Three of these hold a motor's angle sensor, which must turn freely for alignment when they are loosened and stay put when they are tightened. The sensor's body is 52 mm across with a 56 mm flange at its foot; M4 screws stand 33.5 mm from its axis, and the housing has seats level with the flange's top from 36.5 to 39 mm from the axis, with the surface between 0.3 mm lower. The screws are tightened to 0.6 N m, and 9,000 clamps are needed a year.

A flat strap is enough, because the flange's top and the outer seat are level. One end presses on the flange, the other on the housing, and the screw pulls between them over the lower surface. Loosened, it lets the sensor turn under it.

The strap is 13 x 12 x 3 mm with a 4.5 mm hole. Its inner end stops 26.5 mm from the axis, 0.5 mm clear of the sensor's body, and laps the flange by 1.5 mm.

At 0.6 N m an M4 screw pulls roughly 750 N. With levers of 6.25 and 4.25 mm to the middles of the two contacts, the bending moment is about 1,900 N mm. The section through the hole is 7.5 x 3 mm, so the stress is about 170 MPa. S355 gives a factor of two. A die pierces the hole and then blanks the outline; the clamp is tumbled and zinc-plated.

The part in FreeCAD (millimetres):

```python
"""Resolver clamp. The origin is on the screw's axis, in the underside; the sensor's axis is at x = -33.5."""

import FreeCAD as App
import Part
from FreeCAD import Vector

CLEAR = {4: 4.5, 6: 6.6, 8: 9}  # clearance holes
RESOLVER_D = 52
CLAMP_PCD = 67
CLAMP = (13, 12, 3)  # long, wide, thick; a strap from the resolver's flange to its boss, tightened to 0.6 N m

long, wide, thick = CLAMP
clamp = Part.makeBox(long, wide, thick, Vector(RESOLVER_D / 2 + 0.5 - CLAMP_PCD / 2, -wide / 2, 0))
corners = [e for e in clamp.Edges if e.BoundBox.ZLength > thick / 2]
clamp = clamp.makeFillet(1.5, corners)
clamp = clamp.cut(Part.makeCylinder(CLEAR[4] / 2, thick + 2, Vector(0, 0, -1)))

result = clamp
Part.show(result)
```
